Needed: 200 a year of the arm that carries the pressing screw of a hold-down clamp.

The arm lies on top of a steel post, which is 84 mm wide (x = ±42) and 70 mm deep (y = ±35); that top is z = 0. The screw is a hexagon M20 × 50, threaded to its head, and stands upright at x = 0, y = 100. When tight, its tip is at z = −19 on a loose pad, and it pushes the arm up with 10 kN. The head must stay clear of the arm so that the screw can be tightened further. A machine base begins at y = 189.

The clamp is set once and then lives in hot mist.

This is a short cantilever with a thread near its end. A flat piece of 25 mm S235, profile-cut to 70 × 170 mm and welded to the post, does it.

The post ends at y = 35, so the screw works on a 65 mm lever: 10,000 × 65 = 650 N m. In a 70 × 25 section that gives 89 MPa, well under the steel's yield.

The M20 hole is drilled and tapped straight through, and its top 8 mm are opened to 22 mm. The screw's head stands 6 mm above the arm when tight, but up to three pitches under the head, 7.5 mm, may lack full thread. In a thread that reached the top of the arm, the screw could bind 1.5 mm before its tip is down on the pad. The wide mouth takes in that part of the screw, so the 6 mm are all travel for retightening. Below it 16 mm of full thread remain. The 10 kN shear them with 10,000 / (π × 18.4 × 16 / 2) = 22 MPa, so no nut is needed. The mouth is filled with grease when the clamp is set, so that no mist gathers there. The arm is 14 mm narrower than the post and starts 5 mm in from its rear edge, so there is a ledge for the weld on three sides. Beyond the thread 30 mm of metal remain.

CAD program (build123d, mm):

```python
"""Clamp arm."""

from collections import namedtuple
from functools import cache
from math import acos, radians, sin, tan
from build123d import *

X, Y, Z = Vector(1, 0, 0), Vector(0, 1, 0), Vector(0, 0, 1)
ADD = Mode.ADD
CUT = Mode.SUBTRACT
Drill = namedtuple("Drill", "at along d depth tap tap_depth pitch ream", defaults=(0, 0, 0, False))
PITCH = {3: 0.5, 4: 0.7, 5: 0.8, 6: 1, 8: 1.25, 10: 1.5, 12: 1.75, 16: 2, 20: 2.5}  # ISO 261
LEAD_IN = 0.5


def tap(at, along, d, depth, pitch=None, through=False):
    pitch = pitch or PITCH[d]
    depth += 2 * pitch * through
    return Drill(Vector(at), along, round((d - pitch) * 10) / 10, depth + 2 * pitch, d, depth, pitch)


def oblong(u0, u1, v0, v1, r=0):
    return [(u0, v0, r), (u1, v0, r), (u1, v1, r), (u0, v1, r)]


CLAMP_ARM_THICK = 25
CLAMP_REACH = 100
CLAMP_ARM = oblong(-35, 35, -30, 140, 4)
CLAMP_ARM_MOUTH = (22, 8)  # diameter, depth: it clears the 7.5 under the screw's head that may lack full thread
CLAMP_ARM_HOLES = [tap((0, CLAMP_REACH, CLAMP_ARM_THICK), -Z, 20, CLAMP_ARM_THICK, through=True),
                   Drill(Vector(0, CLAMP_REACH, CLAMP_ARM_THICK), -Z, *CLAMP_ARM_MOUTH)]


def corners(points):
    """Each corner (u, v, radius) of an outline: its point, or the start, middle and end of its arc."""
    out = []
    for a, b, c in zip([points[-1], *points], points, [*points[1:], points[0]]):
        here, r = Vector(*b[:2]), b[2] if len(b) > 2 else 0
        if not r:
            out.append([here])
            continue
        back, on = (Vector(*a[:2]) - here).normalized(), (Vector(*c[:2]) - here).normalized()
        half = acos(back.dot(on)) / 2
        out.append([here + back * (r / tan(half)), here + (back + on).normalized() * (r / sin(half) - r), here + on * (r / tan(half))])
    return out


def figure(points):
    """The sketch of an outline."""
    turns = corners(list(points))
    with BuildSketch() as sketch:
        with BuildLine():
            for turn, following in zip(turns, turns[1:] + turns[:1]):
                if len(turn) == 3:
                    ThreePointArc(*turn)
                if (following[0] - turn[-1]).length > 1e-6:
                    Line(turn[-1], following[0])
        make_face()
    return sketch.sketch


def slab(points, along, start, end, edge=0):
    """An outline in (y, z), (x, z) or (x, y), extruded along the third axis, with its rims rounded by edge."""
    plane = Plane.YZ.offset(start) if along == X else Plane.XZ.offset(-start) if along == Y else Plane.XY.offset(start)
    with BuildPart() as part:
        extrude(plane * figure(points), end - start, dir=along)
        if edge:
            ends = part.faces().sort_by(Axis((0, 0, 0), along))
            fillet(ends[0].edges() + ends[-1].edges(), edge)
    return part.part


def prism(points, along, start, end, edge=0, mode=ADD):
    add(slab(points, along, start, end, edge), mode=mode)


def spun(points):
    """An outline in (diameter, z), revolved about z."""
    with BuildPart() as part:
        revolve(Plane.XZ * figure([(p[0] / 2, *p[1:]) for p in points]), Axis.Z)
    return part.part


@cache
def drill_shape(d, depth, tap_d, tap_depth, ream):
    point = d / 2 / tan(radians(59))
    if tap_d:
        return spun([(0, -0.3), (tap_d, -0.3), (tap_d, tap_depth), (d, tap_depth), (d, depth), (0, depth + point)])
    if ream:
        return spun([(0, -0.3), (d, -0.3), (d, depth), (0, depth + point)])
    return spun([(0, -0.3), (d, -0.3), (d, depth), (0, depth + point)])


def mouth_depth(bore, bores):
    """How far under its face a bore begins, where it lies in a wider one."""
    return max([0, *(other.depth for other in bores if other.at == bore.at and other.along == bore.along and other.d > bore.d)])


@cache
def slot_shape(long, w, depth):
    with BuildPart() as part:
        with BuildSketch(Plane.XY.offset(-LEAD_IN)) as outline:
            SlotOverall(long, w)
        extrude(outline.sketch, LEAD_IN - depth)
        extrude(outline.sketch, LEAD_IN + 0.3, taper=-45)
    return part.part


def machined(bores=(), holes=(), slots=()):
    """Slots and bores with their lead-ins, then the drilled, reamed and tapped holes."""
    tools = [place * slot_shape(*size) for place, *size in slots]
    for bore in bores:
        top, lead = mouth_depth(bore, bores), LEAD_IN * bore.fit
        rim = [(bore.d + 2 * lead + 0.6, top - 0.3), (bore.d, top + lead)] if lead else [(bore.d, top - 0.3)]
        tools.append(Plane(bore.at, z_dir=bore.along) * spun([(0, top - 0.3), *rim, (bore.d, bore.depth), (0, bore.depth)]))
    tools += [Plane(h.at, z_dir=h.along) * drill_shape(h.d, h.depth, h.tap, h.tap_depth, h.ream) for h in holes]
    add(tools, mode=CUT)


def make_plate(plan, thick, holes=(), bores=(), slots=()):
    with BuildPart() as part:
        prism(plan, Z, 0, thick)
        if holes:
            machined(bores, holes, slots)
    return part.part


@cache
def make_clamp_arm():
    return make_plate(CLAMP_ARM, CLAMP_ARM_THICK, CLAMP_ARM_HOLES)


result = make_clamp_arm()
```
